At a boom's elbow, one piece must join a worm gearbox to the link that carries it, and seat the planetary gearbox that drives the worm. From the worm wheel's axis, the housing's face is 78 mm out along the worm and the planetary gearbox's face 105 mm out; the worm's axis lies 72.2 mm below the wheel's. The worm bearing's outer ring, 52 mm across, lies 9 mm inside the housing's face and must be held there. The planetary gearbox has a 40 mm pilot and four M5 screws on a 60 mm square, which reach the housing. The link's two 12 mm side plates have their inner faces 46 mm either side of centre and cover from 30 to 126 mm below the wheel's axis; a cover strip closes them at 127.5 mm. The drive's peak torque is 780 N m. We build 150 a year.

One block does all three jobs, so bearing, worm and gearbox share one bore line. It is milled from 6061-T6, 92 mm wide to fill the gap between the side plates, 27 mm thick and 109 mm high, and left bare.

A 51.9 mm spigot, 9 mm long, enters the housing, centres the block and holds the worm's bearing. A 40.02 mm bore through it takes the gearbox's pilot. The four M5 screws clamp gearbox, block and housing together. Two M8 screws above them, 28 mm below the wheel's axis, add to that; this is why the block rises to 17 mm below the axis, past the side plates' edge.

Each flank has three M8 threads and two 6 mm dowel holes 61 mm apart. If the dowels took the whole peak, each would carry 390 / 0.061 = 6.4 kN and press the aluminium with 133 N/mm² over 8 mm, which it bears. The cross holes are drilled in a jig to match the plates, and the dowel holes are then reamed in it to 5.98 mm, so that they grip the dowels.

CAD program (FreeCAD, mm):

```python
"""Elbow block."""

import FreeCAD as App
import Part
from FreeCAD import Vector
from math import asin, cos, degrees, radians

ELBOW_OFFSET = 130
LOWER_MID = -52
FORK_X = 46
LINK_HALF = 48
MODULE = 3
TEETH = 36
WORM_PD = 36
HELIX = round(degrees(asin(MODULE / WORM_PD)), 2)
WHEEL_PD = MODULE * TEETH / cos(radians(HELIX))
WORM_Z = -round((WHEEL_PD + WORM_PD) / 2, 1)
ELBOW_R = 78
MOTOR_FACE = 105
GEAR_SCREWS = 30
BLOCK_SCREWS, BLOCK_SIDE_SCREWS, BLOCK_DOWELS = [(-24, -28), (24, -28)], (-16, -46, -76), (-31, -92)
PITCH = {2: 0.4, 2.5: 0.45, 3: 0.5, 4: 0.7, 5: 0.8, 6: 1, 8: 1.25, 10: 1.5}
CLEAR = {2: 2.4, 3: 3.4, 4: 4.5, 5: 5.5, 6: 6.6, 8: 9, 10: 11}
COUNTERBORE = {3: 6, 4: 8, 5: 10, 6: 11, 8: 15, 10: 18}
PY = Vector(0, 1, 0)
NY = Vector(0, -1, 0)


def rod(points, way, d, length):
    return [Part.makeCylinder(d / 2, length, p, way) for p in points]


def drill(body, points, way, d, depth):
    return body.cut(rod(points, way, d, depth))


def tap(body, points, way, m, depth):
    """A blind thread, with its core hole drilled on beyond it."""
    body = drill(body, points, way, m, depth)
    return drill(body, points, way, round(m - PITCH[m] + 0.001, 1), round(depth + 2.5 * PITCH[m] + 0.49))


def counterbore(body, points, way, m, depth, through):
    body = drill(body, points, way, CLEAR[m], through)
    return drill(body, points, way, COUNTERBORE[m], depth)


def square(across, u=0, v=0):
    return [(u + a * across / 2, v + b * across / 2) for a in (-1, 1) for b in (-1, 1)]


def on_y(y, points):
    return [Vector(x, y, z) for x, z in points]


GEAR_FLANGE = square(2 * GEAR_SCREWS, 0, WORM_Z)


def motor_seat(body, r):
    """Spigot for the worm's bearing and bore for the planetary gearbox's pilot."""
    body = body.fuse(rod([Vector(0, r, WORM_Z)], NY, 51.9, 9)).removeSplitter()
    body = drill(body, [Vector(0, r - 9, WORM_Z)], PY, 40.02, MOTOR_FACE)
    return drill(body, on_y(r, GEAR_FLANGE), PY, CLEAR[5], MOTOR_FACE)


back = -ELBOW_OFFSET - LOWER_MID - LINK_HALF
part = Part.makeBox(2 * FORK_X, MOTOR_FACE - ELBOW_R, -17 - back, Vector(-FORK_X, ELBOW_R, back))
part = part.makeFillet(2, [e for e in part.Edges if e.BoundBox.YLength > 1])
part = motor_seat(part, ELBOW_R)
part = counterbore(part, on_y(MOTOR_FACE, BLOCK_SCREWS), NY, 8, 9, MOTOR_FACE - ELBOW_R)
for s in (-1, 1):
    way = Vector(-s, 0, 0)
    part = tap(part, [Vector(s * FORK_X, (ELBOW_R + MOTOR_FACE) / 2, -ELBOW_OFFSET - w) for w in BLOCK_SIDE_SCREWS], way, 8, 15.5)
    part = drill(part, [Vector(s * FORK_X, (ELBOW_R + MOTOR_FACE) / 2, -ELBOW_OFFSET - w) for w in BLOCK_DOWELS], way, 5.98, 10)

result = part.removeSplitter()
Part.show(result)
```
